- Rear cover of a small stabilised camera head; it comes off to reach the camera.
- Datum: centre of the shell's rear rim; x across, z up, y to the rear.
- Shell: 78 mm wide and 63.6 mm high at the rim, its top and bottom curving gently inward toward the rear. The cover should continue that shape.
- Foam gasket, 1.5 mm, on a ledge 1 mm inside the rim; the clear opening is 69 mm wide and 54.4 mm high, less the four screw corners, which fill it beyond x = ±29, z = ±21.
- Screws: 2.2 mm thread-forming, into the shell at x = ±33, z = ±25.
- It carries a stick-on balance weight inside, 46 x 19 x 4 mm and 27 g, centred at z = 15.
- Light rain and sun; every gram loads the gimbal motors.
- One per aircraft, 150 a year.

Light weight and a curved edge point to a thin plastic plate. It is sintered in PA12 and painted white, which also seals the porous surface against rain.

The plate is 2 mm thick and cut to the shell's own curve, so the outside runs on without a step. It bears on the rim, and the ledge 1 mm further in then squeezes the 1.5 mm gasket by a third; screw torque does not set the squeeze.

Two upright lips inside, 1.5 mm thick, 3 mm deep and 36 mm tall, stand 0.3 mm inside the 69 mm opening. They place the cover sideways before any screw goes in, and they end short of the screw corners.

Four 2.5 mm holes pass the screws freely. The inner face between the lips is plain and flat, which gives the adhesive balance weight full contact.

CAD program (build123d, mm):

```python
"""Head back. The origin is the middle of the camera head, 45 mm in front of the rear rim's centre; the axes are the brief's."""

from functools import cache
from build123d import *

CUT, KEEP = Mode.SUBTRACT, Mode.INTERSECT


def corners(x, y):
    return [(x, y), (-x, y), (-x, -y), (x, -y)]


HEAD_W, HEAD_L, HEAD_H, HEAD_END_H, HEAD_EDGE = 78, 94, 80, 62, 4
LENS_BOSS_D = 69
TAPPING_CLEAR = 2.5
GAP = 0.3  # beside a sintered face
BACK_T = 2
BACK_SCREWS = corners(25, 33)
BACK_OPENING = (69, 54.4)


def block(x, y, z, mode=Mode.ADD):
    """A box between limits; a single number is a width about the middle."""
    (x0, x1), (y0, y1), (z0, z1) = (sorted(v) if isinstance(v, tuple) else (-v / 2, v / 2) for v in (x, y, z))
    add(Solid.make_box(x1 - x0, y1 - y0, z1 - z0, Plane((x0, y0, z0))), mode=mode)


def bosses(points, d, z0, z1, plane=Plane.XY, mode=Mode.ADD):
    """Cylinders square to a plane, from z0 to z1."""
    add([Solid.make_cylinder(d / 2, abs(z1 - z0), Plane(plane.from_local_coords((*p, min(z0, z1))), plane.x_dir, plane.z_dir)) for p in points], mode=mode)


def holes(points, d, z0, z1, plane=Plane.XY):
    bosses(points, d, z0, z1, plane, CUT)


CENTRE = [(0, 0)]
ALONG_Y = Plane.ZX  # points are (z, x), heights are y


@cache
def head_skin(inset=0.0):
    y, z, crown = HEAD_L / 2, HEAD_END_H / 2 - inset, HEAD_H / 2 - inset
    with BuildPart() as skin:
        with BuildSketch(Plane.YZ):
            with BuildLine():
                for s in (1, -1):
                    ThreePointArc((-y, s * z), (0, s * crown), (y, s * z))
                    Line((s * y, -z), (s * y, z))
            make_face()
        extrude(amount=HEAD_W / 2 - inset, both=True)
        fillet(skin.edges().filter_by(GeomType.CIRCLE), HEAD_EDGE - inset)
        if not inset:
            fillet(skin.faces().sort_by(Axis.Y)[0].edges(), HEAD_EDGE / 2)
        bosses(CENTRE, LENS_BOSS_D - 2 * inset, -y, 0, ALONG_Y)
    return skin.part


inner, outer = HEAD_L / 2 - BACK_T, HEAD_L / 2
with BuildPart() as back:
    add(head_skin())
    block(100, (inner, outer), 100, KEEP)
    for s in (1, -1):  # lips that locate it in the shell
        edge = BACK_OPENING[0] / 2 - GAP
        block((s * edge, s * (edge - 1.5)), (inner - 3, inner), 36)
    holes(BACK_SCREWS, TAPPING_CLEAR, inner, outer, ALONG_Y)

result = back.part
```
